Each leg of a court robot is a ladder with two uprights. Design the upright. Lengths are from its top end.

- It stands in a moulded socket at each end. The sockets' floors are 272 mm apart, and their bores measure 22.2 mm at the floor.
- A moulded bridge with a 22.4 mm bore slides along it, and is fixed 88 mm from the top.
- Sockets and bridge are each held by one 3.5 mm tapping screw from the same side: 17 mm from either end, and at the bridge.
- Worst load: the leg's whole share of the robot on one castor bends the upright by 35 N·m at the bridge.
- Outdoors, visible, often knocked.
- 8,000 a year.

The bridge has to slide over the part and both ends plug into sockets, so a plain round tube without any shoulders is right. I take drawn 6063-T6, 22 mm outside with a 2 mm wall, which is a stock size and anodises well.

Bending decides the section. The tube's section modulus is 577 mm³, or about 500 mm³ where the bridge's screw hole weakens it. So 35 N·m gives 70 MPa, well under the yield of roughly 170 MPa.

The length is 272 mm, from floor to floor. Three 2.8 mm holes take the tapping screws, which cut their thread in the 2 mm wall. They pierce one side only, so the opposite wall stays whole. The tube is sawn, drilled in a jig, tumbled to take the burrs off, and anodised.

The part in build123d (millimetres):

```python
"""Leg tube. It runs down along -z; z = 0 is the leg's hinge axis, and the tube's top end lies at z = -20."""

import math
from build123d import *

DRAFT = 1.5
HINGE_X, HINGE_Z, FOOT_X, FOOT_Z = 152, 345, 345, 100
LEG = math.hypot(FOOT_X - HINGE_X, HINGE_Z - FOOT_Z)
TUBE_Y = 73
TUBE_D = 22
TUBE_WALL = 2
SOCKET_D = 31
SOCKET_FLOOR = 20
SOCKET_SCREW = 37
BRIDGE_AT = 108


def tan(angle):
    return math.tan(math.radians(angle))


def on_x(x, y=0, z=0):
    """Sketch plane across x; its coordinates are y and z."""
    return Plane((x, y, z), (0, 1, 0), (1, 0, 0))


def on_z(z, x=0, y=0):
    return Plane((x, y, z), (1, 0, 0), (0, 0, 1))


def ruled(*wires):
    return Solid.make_loft(list(wires), ruled=True)


def oval(plane, w, h, r=None):
    """A rounded rectangle's wire; without r, a circle or a slot with round ends."""
    with BuildSketch() as sketch:
        if r:
            RectangleRounded(w, h, r)
        elif w == h:
            Circle(w / 2)
        else:
            SlotOverall(max(w, h), min(w, h), rotation=90 * (h > w))
    return sketch.sketch.wire().moved(plane.location)


def taper(plane, depth, w, h=None, r=None, draft=DRAFT):
    """A boss or core pin: w x h on the plane, narrowing by the draft over its depth along the normal."""
    h, less = h or w, 2 * abs(depth) * tan(draft)
    if w == h and not r:
        foot = plane if depth > 0 else Plane(plane.origin, plane.x_dir, -plane.z_dir)
        return Solid.make_cone(w / 2, (w - less) / 2, abs(depth), foot) if draft else Solid.make_cylinder(w / 2, abs(depth), foot)
    return ruled(oval(plane, w, h, r), oval(plane.offset(depth), w - less, h - less, r and max(r - less / 2, 0.4)))


def rod(plane, depth, d):
    return taper(plane, depth, d, draft=0)


def tube_screw_holes(zs, ys=(-TUBE_Y, TUBE_Y), d=3.8):
    return [rod(on_x(-SOCKET_D, y, z), SOCKET_D - 7, d) for y in ys for z in zs]


def tube(d, wall, plane, length):
    with BuildPart() as stock:
        with BuildSketch(plane):
            Circle(d / 2)
            Circle(d / 2 - wall, mode=Mode.SUBTRACT)
        extrude(amount=length)
    return stock.part


TUBE_SCREWS = (-SOCKET_SCREW, -BRIDGE_AT, SOCKET_SCREW - LEG)

with BuildPart() as leg:
    add(tube(TUBE_D, TUBE_WALL, on_z(SOCKET_FLOOR - LEG), LEG - 2 * SOCKET_FLOOR))
    add(tube_screw_holes(TUBE_SCREWS, [0], 2.8), mode=Mode.SUBTRACT)

result = leg.part
```
